Design the jaw of a tow hitch for an indoor cart tug. Two of them, one above the other, stand out level from an upright plate and hold a 19 mm drop pin between them. The cart's drawbar eye sits in the gap and reaches up to 45 mm from the pin's centre, and it must swing without touching the plate.

The worst pull is a 1,700 N snatch. Assume that one jaw takes all of it, and that it can come from the side in a tight turn. The pin is dropped in by hand, many times a day. Its head is 32 mm across and rests on the upper jaw. The pin and its clip each hang on a 2 mm wire lanyard that needs an anchor on a jaw, clear of the head. Carts get rammed against this thing. Quantity is 300 a year.

The pin hole sits 52 mm from the plate, which leaves 7 mm beyond a 45 mm eye. It is 19.6 mm wide, so the pin drops in freely.

The jaw is 56 mm wide and 80 mm long. That leaves 18.2 mm of metal beside the hole and the same in front of it. The end is rounded at 26 mm so it has no corners to catch a cart.

With the whole 1,700 N pulling sideways, the root sees 1,700 × 52 = 88 N·m. Over a section 56 × 10 mm that is 17 MPa, and across the lanyard holes it is 20 MPa. Strength is no issue; the 10 mm thickness is there for knocks and for a good weld to the plate.

S235 plate, laser-cut, needs no further forming; only the lanyard holes are drilled, as 4 mm is too small to laser cleanly through 10 mm. Two 4 mm holes near the root take the lanyards, well away from the pin's head. They are symmetrical, so the jaw fits above or below either way up.

Each lanyard ends in a stop in the gap, 6 mm across. The holes lie 23 mm from the jaw's middle line and 8 mm from the plate: that is 49.6 mm from the pin's centre, where the stop clears a 45 mm eye by 1.6 mm. The wire can shift 1 mm in its hole and the pin 0.3 mm in its own, which still leaves 0.3 mm. Holes at 20 and 12 mm would lie 44.7 mm from the pin's centre, and the eye would crush the stops.

The weld at the root has 5 mm legs, which end 1 mm short of the holes. In the gap it runs only along the middle 36 mm, so that the stops lie flat.

The part in CadQuery (millimetres):

```python
"""Hitch jaw."""

import cadquery as cq

HITCH_T = 10
JAW_W = 56
JAW_L = 80
HITCH_REACH = 52
HITCH_PIN = 19
HITCH_PLAY = 0.6
LANYARD_AT = (23, 8)  # the lanyards' stops clear a 45 mm eye
LANYARD_HOLE = 4
SIDES = (1, -1)

half = JAW_W / 2
jaw = (
    cq.Workplane("XY")
    .box(JAW_W, JAW_L, HITCH_T, centered=(True, False, False))
    .edges("|Z and >Y")
    .fillet(half - 2)
    .faces(">Z")
    .workplane(origin=(0, 0, 0))
    .pushPoints([(0, HITCH_REACH)])
    .hole(HITCH_PIN + HITCH_PLAY)
    .faces(">Z")
    .workplane(origin=(0, 0, 0))
    .pushPoints([(s * LANYARD_AT[0], LANYARD_AT[1]) for s in SIDES])
    .hole(LANYARD_HOLE)
)

result = jaw
```
